This is the upper shelf of a servo lift's column. The ball screw hangs from it and the motor stands on it, in line.

Measure from the back plate's front face, the centre line and the shelf's underside. The back plate, 300 wide and from 20 below the shelf upward 356, has 9 mm holes at ±45 and ±130 and reamed 8 mm holes at ±85, all 7.5 up. The screw's axis is 52 in front. Below, a bearing housing with M6 threads at ±27 and ±15 about the axis holds bearings 35 across, which stand 2.5 proud of it; their outer ring must be clamped. A 25 mm locknut sits on top of them. Above, the motor mount has a 48 mm spigot, 3 long, and M6 screws on a 90 circle at 45 degrees. A 40 mm coupling turns inside the spigot, its lower end 12 above the underside. Two buffers with M8 studs hang at ±58, 32.5 in front.

The screw thrusts with up to 4 kN either way. The sheet cover is 359 wide inside, its front 93.5 ahead, with 33 mm facets. Forty a year.

Motor and screw must share one axis, so both registers belong in one milled plate. I use 15 mm 6061.

From below, a 35 mm register 2 deep takes the bearings. They stand 2.5 proud, so 0.5 mm stays open to the housing and its screws clamp the rings. The hole above is 29 mm, which leaves a shoulder for the outer ring and clears the locknut. From above, a 48 mm seat 5 deep centres the motor mount and leaves 2 mm under the coupling.

Thrust gives 4,000 × 52 = 208 N m at the back plate. Four M8 screws, 7.5 mm from the edge, see about 7 kN each, below their preload. One dowel has a reamed hole and the other a slot 8.03 × 12, which takes up the spacing error.

The housing's screw heads are sunk 7 mm, so that the motor mount sits flat over them. Threads for mount and buffers go right through. At the sides and facets the outline stays about 2 mm inside the cover. The front edge has no gap: the cover lies against it.

The part in CadQuery (millimetres):

```python
"""Head plate. z runs up from its underside, and y back from the cover's outer front face: the back plate's front face is at y = 95.
HEAD_Z and THRUST_Z are heights above the column's foot."""

import math
import cadquery as cq

PITCH = {3: 0.5, 4: 0.7, 5: 0.8, 6: 1, 8: 1.25, 10: 1.5, 12: 1, 20: 1.5}  # M12 and M20 are fine threads
CLEARANCE = {4: 4.5, 5: 5.5, 6: 6.6, 8: 9, 10: 11}
COUNTERBORE = {4: 8, 5: 10, 6: 11, 8: 14}
LEAD_IN = 0.5
RUN = 0.06
COVER_W = 362
COVER_T = 1.5
COVER_LOW_Y = 69
PLATE_T, BACK_Y = 15, 95
BACK_W = 300
HEAD_Z = 610
SHELF_SCREWS_X, SHELF_DOWEL_X = (-130, -45, 45, 130), 85
DOWEL_SEAT, DOWEL_SLOT_L = 11, 12
SCREW_Y = 43
MOTOR_CIRCLE = 90
MOUNT_SPIGOT = 48
THRUST_D, THRUST_W, THRUST_Z = 35, 11, 590  # two 7202 bearings, back to back
GUIDE_H = 30
GUIDE_SEAT = 2
RUNNER_SEAT = 3
GUIDE_Y = BACK_Y + GUIDE_SEAT
LIFT_Y = GUIDE_Y - GUIDE_H + RUNNER_SEAT - PLATE_T
STOP_X = 58
BUFFER_Y = LIFT_Y + PLATE_T / 2
BOTH = (-1, 1)


def corners(a, b):
    return [(i * a, j * b) for i in BOTH for j in BOTH]


def polar(d, angles):
    return [(d / 2 * math.cos(math.radians(a)), d / 2 * math.sin(math.radians(a))) for a in angles]


HOUSING_SCREWS = corners(27, 15)
MOTOR_SCREWS = polar(MOTOR_CIRCLE, (45, 135, 225, 315))
UPPER_BUFFERS = [(s * STOP_X, BUFFER_Y) for s in BOTH]


def symmetric(*points):
    """The right half of an outline, and its mirror image."""
    return [*points, *((-x, y) for x, y in reversed(points))]


def shelf():
    """The plate's outline, and the threads and dowel holes in its rear edge. One dowel sits in a reamed hole, and the other in a slot that takes up their spacing."""
    side = COVER_W / 2 - 4
    rear = cq.Workplane(cq.Plane(origin=(0, BACK_Y, PLATE_T / 2), xDir=(1, 0, 0), normal=(0, 1, 0)))
    body = (
        cq.Workplane("XY")
        .polyline(symmetric((side - 33, COVER_T), (side, COVER_T + 33), (side, COVER_LOW_Y - 3), (BACK_W / 2, BACK_Y)))
        .close()
        .extrude(PLATE_T)
        .copyWorkplane(rear)
        .pushPoints([(x, 0) for x in SHELF_SCREWS_X])
        .cboreHole(8 - PITCH[8], 8, 17, depth=17 + 3 * PITCH[8])
        .pushPoints([(-SHELF_DOWEL_X, 0)])
        .cskHole(8, 8 + 2 * LEAD_IN, 90, depth=DOWEL_SEAT)
    )
    for wider, depth, taper in ((0, DOWEL_SEAT, 0), (2 * LEAD_IN, LEAD_IN, 45)):
        slot = (
            cq.Workplane("XZ", origin=(SHELF_DOWEL_X, BACK_Y, PLATE_T / 2))
            .slot2D(DOWEL_SLOT_L + wider, 8 + RUN / 2 + wider)
            .extrude(depth, taper=taper)
        )
        body = body.cut(slot)
    return body


proud = THRUST_Z + 2 * THRUST_W - HEAD_Z

# bearing seat below, motor spigot's seat above
bore = (
    cq.Workplane("XZ", origin=(0, SCREW_Y, 0))
    .polyline([
        (0, 0),
        (THRUST_D / 2 + LEAD_IN, 0),
        (THRUST_D / 2, LEAD_IN),
        (THRUST_D / 2, proud),
        (29 / 2, proud),
        (29 / 2, PLATE_T - 5),
        (MOUNT_SPIGOT / 2, PLATE_T - 5),
        (MOUNT_SPIGOT / 2, PLATE_T - LEAD_IN),
        (MOUNT_SPIGOT / 2 + LEAD_IN, PLATE_T),
        (0, PLATE_T),
    ])
    .close()
    .revolve(360, (0, 0), (0, 1))
)

plate = (
    shelf()
    .cut(bore)
    .copyWorkplane(cq.Workplane("XY", origin=(0, 0, PLATE_T)))
    .pushPoints([(x, SCREW_Y + y) for x, y in HOUSING_SCREWS])
    .cboreHole(CLEARANCE[6], COUNTERBORE[6], 7)
    .pushPoints([(x, SCREW_Y + y) for x, y in MOTOR_SCREWS])
    .hole(6)
    .pushPoints(UPPER_BUFFERS)
    .hole(8)
)

result = plate
```
